Part: the driven gear on the steering pivot of a robotic mower's front wheel. Heights count from the steel washer it rests on.

A circlip holds it down at 8 mm. The pivot shaft is 17 mm across with a flat 7 mm from its axis. The steel pinion has 17 teeth, module 1.5, 20°, stands 36 mm away and covers 0.5 to 8.5 mm.

A fixed plate lies above, from 11 to 14 mm. It has an arc slot 4.8 mm wide on a 19 mm radius, whose end centres lie 97° either side of the flat's direction. A sensor 32 mm across stands on the plate, round the axis. Use the slot to stop the steering just past ±90°, so that the wheel's cable isn't twisted off. When the mower is lifted, shaft and gear sink 4 mm, and the stop must still work.

Torque: 2 N m steady, 3 N m peak. Dry, greased once. 6,000 a year.

The centre distance sets 31 teeth. Acetal runs quietly on a steel pinion with little grease, and one moulding gives teeth, bore and stop together.

At 3 N m the tooth force is 3,000/23.25 = 129 N. Over 7.5 mm of shared width that bends the teeth with about 32 N/mm², which acetal takes as a peak. The flatted bore drives over the full 8 mm, at about 25 N/mm² on average over the loaded half of the flat.

A ring groove, 5 mm deep from below, leaves a 3 mm web and walls of 2 to 3 mm, a little more at the flat. Even walls shrink evenly and keep the gear round.

A lug of 4 x 8 mm stands on the 19 mm radius and runs in the slot, outside the sensor. It meets the slot's ends at about ±92°. It rises to 17.5 mm, so it still fills 2.5 mm of the plate when the gear has sunk. The mould is gated on its tip, away from the teeth.

The model, in CadQuery:

```python
"""Steering gear. Here z counts from the ground: the top of the washer, the zero of the heights above, lies at z = 188."""

import math
import cadquery as cq

WHEEL_DROP = 4
WALL = 3
PIN_DRAFT_DEG = 0.6
WING_Z = 160
KINGPIN_NECK = 17
KINGPIN_FLAT = 7
KINGPIN_BUSHES = (149, 179.5)
BUSH_FLANGE, WASHER_T = 1.5, 3
CLAMP_T = 6
POST_L = 30
PLATE_T = 3
WASHER_Z = KINGPIN_BUSHES[1] + BUSH_FLANGE + WHEEL_DROP  # a lifted wheel hangs on this washer
MODULE = 1.5
GEAR_TEETH = 31
GEAR_Z = WASHER_Z + WASHER_T
GEAR_W = 8
LUG_R = 19
CLAMP_TOP = WING_Z + WALL + CLAMP_T
PLATE_Z = CLAMP_TOP + POST_L


def gear_outline(plane, teeth, start=0):
    """Involute spur teeth of 20 degrees with backlash; the first stands at the angle start."""
    pitch = MODULE * teeth / 2
    base, root, tip = pitch * math.cos(math.radians(20)), pitch - 1.25 * MODULE, pitch + MODULE
    involute = lambda r: math.sqrt(max(r * r / base**2 - 1, 0)) - math.acos(min(base / r, 1))
    half = lambda r: (math.pi * MODULE / 4 - 0.06) / pitch + involute(pitch) - involute(r)
    at = lambda r, a: (r * math.cos(a), r * math.sin(a))
    radii = [max(base, root) + (tip - max(base, root)) * f for f in (0, 0.15, 0.4, 0.7, 1)]
    outline = plane.moveTo(*at(radii[0], math.radians(start) - half(radii[0])))
    for k in range(teeth):
        a, b = (math.radians(start + 360 * n / teeth) for n in (k, k + 1))
        up, down = [at(r, a - half(r)) for r in radii], [at(r, a + half(r)) for r in radii[::-1]]
        outline = (
            outline.spline(up[1:], includeCurrent=True)
            .lineTo(*down[0])
            .spline(down[1:], includeCurrent=True)
            .lineTo(*at(root, a + half(root) + 0.15 / root))
            .lineTo(*at(root, b - half(root) - 0.15 / root))
        )
        if k < teeth - 1:
            outline = outline.lineTo(*at(radii[0], b - half(radii[0])))
    return outline.close()


def flatted(d, flat, z0, z1):
    """A shaft or bore with a flat toward +x."""
    y = math.sqrt((d / 2) ** 2 - flat**2)
    return (
        cq.Workplane("XY", origin=(0, 0, z0))
        .moveTo(flat, -y)
        .lineTo(flat, y)
        .threePointArc((-d / 2, 0), (flat, -y))
        .close()
        .extrude(z1 - z0)
    )


def make_steering_gear():
    top = GEAR_Z + GEAR_W
    gear = gear_outline(cq.Workplane("XY", origin=(0, 0, GEAR_Z)), GEAR_TEETH).extrude(GEAR_W)
    recess = (
        cq.Workplane("XZ")
        .polyline([(11.4, GEAR_Z - 1), (19.2, GEAR_Z - 1), (19, top - 3), (11.6, top - 3)])
        .close()
        .revolve(360, (0, 0, 0), (0, 1, 0))
    )
    # the lug limits the cable's twist
    lug_top = PLATE_Z + PLATE_T + WHEEL_DROP - 0.5
    lug = (
        cq.Workplane("XY", origin=(LUG_R, 0, top - 1))
        .placeSketch(cq.Sketch().rect(4, 8).vertices().fillet(1.9))
        .extrude(lug_top - (top - 1), taper=PIN_DRAFT_DEG)
    )
    bore = flatted(KINGPIN_NECK + 0.14, KINGPIN_FLAT + 0.05, GEAR_Z - 1, top + 1)
    return gear.cut(recess).union(lug).cut(bore)


result = make_steering_gear()
```
